A corner piece of a folding truss whose tubular beads are threaded on one air muscle and clamped by it. All distances are from the point where the strut's axis and two frame edges meet.
- The strut's bead, 13 mm outside with a 9 mm bore, butts 7 mm along the strut.
- Two frame beads, 13 mm wide with the same bore, butt at 12 mm. Their axes are square to the strut and 60° apart.
- The muscle is 5 mm thick at rest and swells to 9 mm in the beads. One pass joins the strut to an edge. Another comes from the other edge and leaves the truss, heading 38° to the left of straight outward, seen from the strut, and 30° away from the strut.
- There it passes a stopper ring with a 10.5 mm flange and a 7.1 mm spigot, 1.6 mm long.
- The muscle pulls up to 42 N, and slides a little at every stroke.
- Indoors; 20 a year.

Two passes of muscle cross in a small block, so the inside decides the shape. The three 9 mm bores meet in a 9.6 mm round chamber, and between each pair I cut a round saddle, so that the middle of the passage bends at 6.5 mm radius. Without the saddles, 42 N would drag the braid over the sharp edges where the bores cross.

The block is a wedge 14 mm thick, which leaves 2.5 mm of wall on either side of a frame bore. A sloping facet 5.5 mm from the corner faces the way the muscle leaves. It gives the stopper ring a square seat, which the flange overhangs by up to 0.9 mm, and its 7.5 mm port takes the spigot with 0.4 mm of play.

I print it in PLA with the strut's face on the bed. The facet then looks upward, and fine 0.1 mm layers keep it smooth. The two frame bores lie flat in that position, so their tops are flattened to print without support. The mouths have 0.3 mm chamfers.

The model, in CadQuery:

```python
"""Left node."""

import math
from itertools import combinations
import cadquery as cq

BORE = 9
RIM = 0.4  # chamfer at the ends of a bead, and on other small edges
NODE = 14  # thickness, and width of each port face
NODE_REACH = 12  # from the corner to the port face of a frame edge
NODE_NOSE = 8.5  # from the corner to the outer flat
NOSE_BEVEL = (7, 3)  # the small facet beside the strut: where it leaves that face, and its length
NODE_EDGE = 0.6  # chamfer along its flanks
CHAMBER_D = 9.6  # where the bores meet
PORT_D = 7.5
FACET = 5.5  # from the corner to the facet that carries the outer port
FACET_TURN = 38
FACET_TILT = 30
SADDLE_R = 6.5  # the passages bend on this radius, so that the muscle lies on round saddles
IN_BEAD = BORE - 0.2
LEAD_IN = 0.3
Z = cq.Vector(0, 0, 1)


def polar(radius, degrees):
    return radius * math.cos(math.radians(degrees)), radius * math.sin(math.radians(degrees))


def mouths(part):
    """The edges where holes open in flat faces."""
    return [edge for face in part.faces("%PLANE").vals() for wire in face.innerWires() for edge in wire.Edges()]


def facet_way(turn, tilt):
    flat, back = polar(1, tilt)
    return cq.Vector(*polar(flat, turn), -back)


LEFT = (facet_way(FACET_TURN, FACET_TILT), FACET)


def lying_bore(plane, r=BORE / 2):
    """Flat-topped, so that it prints without support"""
    flat = r * math.tan(math.radians(22.5))
    return (
        cq.Workplane(plane)
        .moveTo(*polar(r, 45))
        .lineTo(flat, r)
        .lineTo(-flat, r)
        .lineTo(*polar(r, 135))
        .threePointArc((0, -r), polar(r, 45))
        .close()
        .extrude(NODE)
    )


def nose_bevel(start, length, side):
    """A facet from the strut's face (side 1) or the back face (-1) to the outer flat."""
    return cq.Plane(
        cq.Vector(start, 0, side * NODE / 2),
        cq.Vector(0, 1, 0),
        cq.Vector(length, 0, side * (NODE_NOSE - start)),
    )


def node(cut, port, edges=(150, -150), up=-Z):
    """A corner of a cell: x points outward and z along the strut; the frame's edges leave at 60 degrees to each other. up: as it is printed."""
    half, ways = NODE / 2, [cq.Vector(*polar(1, angle)) for angle in edges]
    corner = cq.Vector(0, 0, 0)

    shoulder = cq.Vector(*polar(NODE_REACH, 150)) + cq.Vector(*polar(half, 60))
    nose = (NODE - NODE_NOSE) * math.tan(math.radians(30))
    tip = -NODE_REACH / math.cos(math.radians(30))
    dx, dy = polar(2 * RIM, 60)
    part = (
        cq.Workplane("XY")
        .polyline([
            (NODE_NOSE, nose),
            (shoulder.x, shoulder.y),
            (tip + dx, dy),
            (tip + dx, -dy),
            (shoulder.x, -shoulder.y),
            (NODE_NOSE, -nose),
        ])
        .close()
        .extrude(half, both=True)
        .edges("#Z")
        .filter(lambda e: shoulder.x < e.Center().x < NODE_NOSE - RIM)
        .chamfer(NODE_EDGE)
    )
    for facet in (cut, nose_bevel(*NOSE_BEVEL, 1)):
        part = part.cut(cq.Workplane(facet).rect(4 * NODE, 4 * NODE).extrude(2 * NODE))

    part = part.cut(cq.Workplane("XY").sphere(CHAMBER_D / 2))
    part = part.cut(cq.Workplane("XY").circle(BORE / 2).extrude(NODE))
    part = part.cut(cq.Workplane(cq.Plane(corner, up.cross(port), port)).circle(PORT_D / 2).extrude(NODE))
    for way in ways:
        part = part.cut(lying_bore(cq.Plane(corner, up.cross(way), way)))
    part = part.newObject(mouths(part)).chamfer(LEAD_IN)

    for a, b in combinations([Z, *ways], 2):  # saddles
        angle = a.getAngle(b)
        start = a * (SADDLE_R / math.tan(angle / 2))
        inward = (b - a * a.dot(b)).normalized()
        saddle = (
            cq.Workplane(cq.Plane(start, inward, a))
            .circle(IN_BEAD / 2)
            .revolve(180 - math.degrees(angle), (SADDLE_R, 0), (SADDLE_R, -1))
        )
        part = part.cut(saddle)
    return part


def faceted_node(way, face):
    return node(cq.Plane(way * face, Z.cross(way), way), way)


result = faceted_node(*LEFT)
```
